Our robot arm stands on a base with three switchable magnets, set 120° apart under an aluminium plate. Close the open side between two neighbouring magnets, so that spatter and grinding dust stay out.

Datum: the base's centre, on the steel surface it stands on; x points squarely out of the open side.

- Plate: its edge is at x = 111.1 mm, 126.4 mm either way, and from 37 to 52 mm high. It has M5 threads at 110.4 mm either way, 44.5 mm up.
- Magnets: their axes run from the centre at 60° either side of x. The flanks that face you lie 33 mm off those axes, and are flat from 166 to 226 mm out. M5 threads sit 178 and 220 mm out along the axes, 20 mm up.

The cover must not touch the surface below or lead flux from magnet to magnet. It carries only knocks. Three sides per base make 1,200 a year.

The plate edge and both magnet flanks can be covered by one strip with two bends. It is 3 mm aluminium 5052-H32, which bends without cracking at a 3 mm inside radius and carries no flux between the magnets. It is laser cut and bent.

The middle lies on the plate's edge. Each end turns outward by 30° to lie flat on a magnet's flank and stops 230 mm out along the magnet's axis. The strip is 48 mm high: its top is flush with the plate at 52 mm, and its lower edge stays 4 mm above the surface, so a bit of spatter there doesn't lift the magnets.

Six 5.5 mm holes match the M5 threads, two in the plate and two in each magnet. The free corners have a 5 mm radius.

CAD program (CadQuery, mm):

```python
"""Base skirt. x points out of the open side and y up; the origin is on the base's centre line, 28 mm above the steel surface."""

import math
import cadquery as cq

MAGNET_ROOT, MAGNET_W = 165, 66
MAGNET_SCREWS, MAGNET_SCREW_Z = (178, 220), 20
BASE_Z, BASE_T = 37, 15
SKIRT_T, SKIRT_Z = 3, 4
CHEEK_END = 230
CORNER = 5
CLEAR = 5.5


def tan(angle):
    return math.tan(math.radians(angle))


def polar(r, angle):
    return cq.Vector(r * math.cos(math.radians(angle)), r * math.sin(math.radians(angle)), 0)


def about_base(x, y, angle):
    return polar(x, angle) + polar(y, angle + 90)


base_corner = about_base(MAGNET_ROOT, -MAGNET_W / 2, 60)
BASE_SIDE, BASE_HALF = base_corner.x, base_corner.y  # centre to a long side; half its length
SKIRT_SCREW = BASE_HALF - 16
SKIRT_H = BASE_Z + BASE_T - SKIRT_Z


def skirt_point(x, off):
    """A point beside a magnet's flank, in the skirt's own axes."""
    p = about_base(x, -MAGNET_W / 2 - off, 60)
    return cq.Vector(p.x, 0, p.y)


# Bent sheet: the inside radius is one thickness
ends = [skirt_point(CHEEK_END, off) for off in (0, SKIRT_T)]
half = [
    (BASE_SIDE, BASE_HALF),
    *[(p.x, p.z) for p in ends],
    (BASE_SIDE + SKIRT_T, BASE_HALF - SKIRT_T * tan(15)),
]
skirt = (
    cq.Workplane("XZ")
    .polyline(half + [(x, -z) for x, z in reversed(half)])
    .close()
    .extrude(SKIRT_H / 2, both=True)
)
skirt = skirt.edges("|Y").edges(">>X[1]").fillet(SKIRT_T)
skirt = skirt.edges("|Y").edges("<X").fillet(2 * SKIRT_T)

# Rounded corners at the sheet's ends
skirt = skirt.faces("<Z or >Z").edges("not |Y").fillet(CORNER)

# Screw holes into the base
base_holes = (
    cq.Workplane("YZ", origin=(BASE_SIDE, 0, 0))
    .pushPoints([((SKIRT_H - BASE_T) / 2, z) for z in (-SKIRT_SCREW, SKIRT_SCREW)])
    .circle(CLEAR / 2)
    .extrude(SKIRT_T)
)

# Screw holes into the magnets' flanks
flank = cq.Plane(
    origin=skirt_point(0, 0),
    xDir=(0, 1, 0),
    normal=skirt_point(0, 1) - skirt_point(0, 0),
)
flank_holes = (
    cq.Workplane(flank)
    .pushPoints([(MAGNET_SCREW_Z - SKIRT_Z - SKIRT_H / 2, x) for x in MAGNET_SCREWS])
    .circle(CLEAR / 2)
    .extrude(SKIRT_T)
)

result = skirt.cut(base_holes).cut(flank_holes).cut(flank_holes.mirror("XY"))
```
